A service technician removes this cover from below to change the 200 g battery of a robot vacuum cleaner, and when the robot runs aground on a sill the cover may bear its whole weight, 23 N. Measured from the floor under the body's centre, with y forward, the belly lies at z 9 and rises gently beyond a radius of 105 mm; the battery pocket spans x ±69 and y 62.5 to 84.3, the battery's underside is at z 12.4, a ledge at z 11.3 borders the pocket, and a plug shaft at x -34.5 to -22.1 extends it to y 98.1. The chassis floor behind the pocket is 3 mm thick, there is room for fixings ahead of it up to y 100 within |x| 48, and a caster well of radius 23.3 mm centred at y 116 must stay clear; 100,000 covers are needed a year. At the rear, two notches at x ±30.5 to ±46.5 lead through the ledge and over the chassis floor, back to y 57.8 and up to z 15; at x ±40, y 94.5 the ledge has 8 mm recesses up to z 12.8, with 2.05 mm pilot holes above them.

Flush with the belly and backed by the ledge, the cover is a plate from z 9 to 11.3, 2.3 mm thick. Where the belly rises at its front corners it thins to about 1.7 mm. With 23 N in the middle of the 21.8 mm pocket, a strip 22 mm wide sees 23 × 21.8 / 4 / (22 × 2.3² / 6) = 6.5 MPa, which ABS bears easily.

Two tongues, 15 mm wide and 1.7 mm thick, hook about 2.3 mm over the chassis floor at the rear. So only the front edge needs screws: two of 2.6 mm at x ±40, y 94.5, with their heads sunk in counterbores.

The front edge reaches y 99.8, over the plug shaft, and follows an arc of 28 mm radius round the caster, which leaves the plate 27 mm wide at its middle. The tongues stand clear behind the plate, so a two-plate mould forms them without a slide.

The part in CadQuery (millimetres):

```python
"""Battery cover."""

import cadquery as cq

FLOOR = 3
THIN = 1.5
CLEAR = 2.9
BELLY = 9  # ground clearance
NOSE_FLAT_R, NOSE_STEP_Z = 105, 13.3
STEP_R = 144.5  # the ledge under which the bumper's strips slide
BAY_X, BAY_Y = 69, (61, 87.8)  # battery cover
TONGUE_X, TONGUE_L, TONGUE_T = (31, 46), 2.5, 1.7  # the cover's rear edge hooks over the floor
BAY_TAB, BAY_ARC_R, BAY_LEDGE, BAY_SCREW = (48, 99.8), 28, 11.3, (40, 94.5)
CASTER_Y = 116


def pairs(points):
    return [(s * x, y) for s in (1, -1) for x, y in points]


def underside_waste():
    """What the rising underside of the nose takes away."""
    slope = (NOSE_STEP_Z - BELLY) / (STEP_R - NOSE_FLAT_R)
    return (
        cq.Workplane("XZ")
        .polyline([(NOSE_FLAT_R - 1 / slope, BELLY - 1), (STEP_R - 0.1, NOSE_STEP_Z), (STEP_R - 0.1, BELLY - 1)])
        .close()
        .revolve(360, (0, 0, 0), (0, 1, 0))
    )


def battery_cover_plate():
    (y0, y1), (tab_x, tab_y) = BAY_Y, BAY_TAB
    right = [(BAY_X, y0, 3), (BAY_X, y1, 3), (tab_x, y1, 5), (tab_x, tab_y, 4)]
    corners = right + [(-x, y, r) for x, y, r in right[::-1]]
    plate = (
        cq.Workplane("XY", origin=(0, 0, BELLY))
        .polyline([(x, y) for x, y, r in corners])
        .close()
        .extrude(BAY_LEDGE - BELLY)
    )
    for x, y, r in corners:
        corner = cq.selectors.NearestToPointSelector((x, y, (BELLY + BAY_LEDGE) / 2))
        plate = plate.edges("|Z").edges(corner).fillet(r)
    arc = cq.Workplane("XY").center(0, CASTER_Y).circle(BAY_ARC_R).extrude(BAY_LEDGE + 1)
    return plate.cut(arc)


def tongues():
    seat = BELLY + FLOOR + 0.05
    y = BAY_Y[0]
    return (
        cq.Workplane("YZ", origin=(TONGUE_X[0], 0, 0))
        .polyline([
            (y, BAY_LEDGE),
            (y + THIN, BAY_LEDGE),
            (y + THIN, seat + TONGUE_T),
            (y - TONGUE_L, seat + TONGUE_T),
            (y - TONGUE_L, seat),
            (y, seat),
        ])
        .close()
        .extrude(TONGUE_X[1] - TONGUE_X[0])
        .mirror("YZ", union=True)
    )


def make_battery_cover():
    screws = pairs([BAY_SCREW])
    bosses = (
        cq.Workplane("XY", origin=(0, 0, BAY_LEDGE - 0.5))
        .pushPoints(screws)
        .circle(7.6 / 2)
        .extrude(THIN + 0.5)
    )
    heads = (
        cq.Workplane("XY", origin=(0, 0, BELLY - 1))
        .pushPoints(screws)
        .circle(5.4 / 2)
        .extrude(BAY_LEDGE + 0.2 - (BELLY - 1))
    )
    shanks = (
        cq.Workplane("XY", origin=(0, 0, BELLY))
        .pushPoints(screws)
        .circle(CLEAR / 2)
        .extrude(BAY_LEDGE + 2 - BELLY)
    )
    return (
        battery_cover_plate()
        .cut(underside_waste())
        .union(bosses)
        .union(tongues())
        .cut(heads)
        .cut(shanks)
    )


result = make_battery_cover()
```
